This plate is the back of a dial gauge's movement. Origin: pointer axis, on the plate's rear face; z points forward.

- Journals of 1.96 mm run at (0, 0) and (-5.46, 19.03). Three pillars with 2.4 mm tenons stand at (±6.7, -10) and (9, 21).
- A 15 mm rocking shaft lies behind, along y, centred at x -5, y 20, z -2.5, between two M2 cone-point screws.
- Its 1.6 mm arm passes forward through the plate at y 23.2. It leans 12° right at rest and swings 18.4° left. Stop it about 4° beyond either end.
- A capsule's 11 mm foot, centred at (0, 16), comes forward from z -6.76. Stop it at z -5, on two sides.
- A spring leaf behind carries the plate: M2 screws at (±6, -27.5), 2.6 mm locating holes at (±7.5, -20). An M3 screw passes at (0, -19).

Dry air, -60 to +60 °C. Make 8,000 a year with no bending to adjust.

Bearings, pivots and stops all have to keep their places without adjustment by hand, so one progressive die makes them in one piece of 304, 1.21 mm thick. The bearings are then reamed to 2 mm and the lugs tapped in a jig.

Two lugs, 6 mm wide, fold back to hold the cone-point screws. They are 16 mm apart inside, which leaves the shaft 0.5 mm at each end. A third lug, 3 mm wide, folds back at y 20. It and the lower pivot lug both end at z -5 and catch the capsule's foot on opposite sides. The lower lug and the stop are folded from notches, so no pieces are added.

The arm's slot is 3.4 x 2.4 mm, and its ends are the arm's stops.

Sheet this thin gives an M2 screw only three turns. Drawn collars 0.8 mm high bring the leaf's two threads to 2 mm. Half-sheared pegs, 2.5 mm across and 0.4 mm high, locate the leaf.

CAD program (build123d, mm):

```python
"""Rear plate."""

from math import cos, radians, sin
from build123d import *

M2 = 2
M3_CLEAR = 3.4
COLLAR_H = 0.8  # drawn collars give the M2 screws one diameter of thread
LAND_Z = 26.5
SEAT_Z = 13
DISH = 1.2
NIPPLE_H = 4.3
PAD_H = 2.5
ZERO_Y = -19
LEAF_T = 0.46
CARRY_Y = -27.5
FIX_X = 6
PEGS, PEG_D, PEG_H = [(-7.5, -20), (7.5, -20)], 2.5, 0.4  # half-sheared pegs locate the plate on the spring leaf
PLATE_T, PLATE_W, PLATE_ENDS, PLATE_CORNER = 1.21, 26, (-32, 26.5), 2
PILLARS = [(-6.7, -10), (6.7, -10), (9, 21)]
TENON_HOLE = 2.45
BEARING_D = 2
LUG_W, LUG_Y, LUG_H, LUG_NOTCH = 6, (12, 28), 5, (-0.4, 4)  # lugs for the pivot screws
STOP_W, STOP_AT, RELIEF = 3, (2.5, 20), 1.5  # this lug and the lower one stop the pad's foot at 11 kPa
SLOT_X, SLOT_L, SLOT_W = -4.8, 3.4, 2.4  # the arm's slot
ROCKER_X = -5
ROCKER_TILT = 12
CRANK = 5
ARM_OFFSET = 4.2
BALL_D = 2.5
MODULE, PINION_TEETH, SECTOR_TEETH = 0.3, 12, 120
ARBOR_ANGLE = 106


def polar(r, angle):
    return r * cos(radians(angle)), r * sin(radians(angle))


CAPSULE_Z = SEAT_Z + NIPPLE_H + DISH
PAD_Z = CAPSULE_Z + DISH
ROCKER_Y, ROCKER_Z = sum(LUG_Y) / 2, PAD_Z + PAD_H + BALL_D / 2 + CRANK * sin(radians(ROCKER_TILT))
REAR_Z = LAND_Z + LEAF_T
ARBOR_X, ARBOR_Y = polar(MODULE * (PINION_TEETH + SECTOR_TEETH) / 2, ARBOR_ANGLE)
ARM_Y = ARBOR_Y + ARM_OFFSET
CARRY_SCREWS = [(x, CARRY_Y) for x in (-FIX_X, FIX_X)]
UP = (Align.CENTER, Align.CENTER, Align.MIN)
DOWN = (Align.CENTER, Align.CENTER, Align.MAX)


def movement_plate():
    """The flat plate: its outline and the pillar holes."""
    with BuildPart() as plate:
        with BuildSketch(), Locations((0, sum(PLATE_ENDS) / 2)):
            RectangleRounded(PLATE_W, PLATE_ENDS[1] - PLATE_ENDS[0], PLATE_CORNER)
        extrude(amount=PLATE_T)
        with Locations(*PILLARS):
            Hole(TENON_HOLE / 2)
    return plate.part


def lug(width):
    """A lug bent back at a radius of one thickness; its inner face lies on y = 0 and its root toward -Y."""
    with BuildPart() as tab:
        with BuildSketch(Plane.YZ) as section:
            Polygon((-RELIEF, 0), (0, 0), (0, -LUG_H), (PLATE_T, -LUG_H), (PLATE_T, PLATE_T), (-RELIEF, PLATE_T), align=None)
            for corner in 0, PLATE_T:
                fillet(section.vertices().sort_by_distance((corner, corner))[0], corner + PLATE_T)
        extrude(amount=width / 2, both=True)
    return tab.part


pivot_lug, stop_lug = lug(LUG_W), lug(STOP_W)
with BuildPart() as plate:
    add(movement_plate())
    with BuildSketch():  # the lower lug and the stop are folded out of these notches
        with Locations(LUG_NOTCH):
            Rectangle(PLATE_W, LUG_Y[0] + RELIEF - LUG_NOTCH[1], align=(Align.MAX, Align.MIN))
        with Locations((STOP_AT[0], STOP_AT[1] - RELIEF)):
            Rectangle(STOP_W + 2 * RELIEF, PLATE_W, align=UP[1:])
    extrude(amount=PLATE_T, mode=Mode.SUBTRACT)
    add([Pos(ROCKER_X, LUG_Y[0]) * Rot(Z=180) * pivot_lug, Pos(ROCKER_X, LUG_Y[1]) * pivot_lug, Pos(*STOP_AT) * stop_lug])
    with Locations(Plane((ROCKER_X, ROCKER_Y, ROCKER_Z - REAR_Z), z_dir=(0, 1, 0))):
        Hole(M2 / 2)
    with BuildSketch(), Locations((SLOT_X, ARM_Y)):  # its ends stop the arm before the teeth leave mesh
        SlotOverall(SLOT_L, SLOT_W)
    extrude(amount=PLATE_T, mode=Mode.SUBTRACT)
    with Locations((0, 0), (ARBOR_X, ARBOR_Y)):
        Hole(BEARING_D / 2)
    with Locations((0, ZERO_Y)):
        Hole(M3_CLEAR / 2)
    with Locations(*CARRY_SCREWS):
        Cylinder((M2 + PLATE_T) / 2, PLATE_T + COLLAR_H, align=UP)
        Hole(M2 / 2)
    for z, mode in (0, Mode.ADD), (PLATE_T, Mode.SUBTRACT):
        with Locations(*[(x, y, z) for x, y in PEGS]):
            Cylinder(PEG_D / 2, PEG_H, align=DOWN, mode=mode)

result = plate.part
```
